When power fails, a 3 mm pin springs into the path of this part and stops a motor that may be turning at 4,040 rpm. The pin stands parallel to the shaft, 16.2 mm off its axis, and the blow can reach 800 N. The part rides on a 20 mm hub between a collar 24 mm across and a wave spring of 20.3 x 23 mm, where it slips at 0.2 N m to soften the stop.

A fixed wall of 35.8 mm bore surrounds it. The motor drives a joint through 101 to 1, and the joint, starting from rest, may move no more than one degree before the pin catches. We make 1,500 joints a year, with one of these in each.

One degree at the joint is 101 degrees at the motor, so four teeth would just do. I take six: at most 60 degrees, or 0.6 at the joint. More teeth would narrow the gaps, and the pin needs time to drop in. As it is, each gap leaves the pin some 10 mm of travel, or 1.5 ms at full speed.

The teeth are 3.5 wide and reach 34.4 across their flat ends, and their corners clear the wall by 0.64. Their roots have radii of 2.5, which run out just below the point where the pin strikes, so the tooth widens at once toward the ring. With 800 N there, nominal bending near the root is 800 x 1.7/(0.8 x 4.6²/6) = 480 MPa. That asks for spring steel.

It is cut by laser from strip 0.8 thick, already hardened and tempered, so no heat treatment can warp it. Tumbling takes off the burr, which would upset the slip torque. The 20.2 bore turns freely on the hub.

The model, in FreeCAD:

```python
"""Brake disc. The toothed ring that the brake pin catches; it slips between the spring and the hub's collar."""

import math
import FreeCAD as App
import Part
from FreeCAD import Vector

EDGE = 0.3  # radius of the teeth's outer corners
DISC_T = 0.8
DISC_BORE = 20.2
DISC_ROOT_D = 27.6
DISC_TEETH, DISC_TOOTH_W, DISC_TIP_D, DISC_FILLET = 6, 3.5, 34.4, 2.5  # the root's radius runs out just under where the pin strikes


def upright_edges(shape, r_min, r_max):
    """The upright edges between two distances from the axis."""
    return [
        e for e in shape.Edges
        if abs(e.CenterOfMass.z - DISC_T / 2) < 1e-4
        and r_min < math.hypot(e.CenterOfMass.x, e.CenterOfMass.y) < r_max
    ]


root = DISC_ROOT_D / 2
tip = DISC_TIP_D / 2

tooth = Part.makeBox(tip - DISC_BORE / 2, DISC_TOOTH_W, DISC_T, Vector(DISC_BORE / 2, -DISC_TOOTH_W / 2, 0))
teeth = [tooth.rotated(Vector(0, 0, 0), Vector(0, 0, 1), i * 360 / DISC_TEETH) for i in range(DISC_TEETH)]

disc = Part.makeCylinder(root, DISC_T).multiFuse(teeth).removeSplitter()
disc = disc.makeFillet(DISC_FILLET, upright_edges(disc, root - 0.1, root + 0.1))
disc = disc.makeFillet(EDGE, upright_edges(disc, tip, tip + 0.2))
disc = disc.cut(Part.makeCylinder(DISC_BORE / 2, DISC_T))

result = disc
Part.show(result)
```
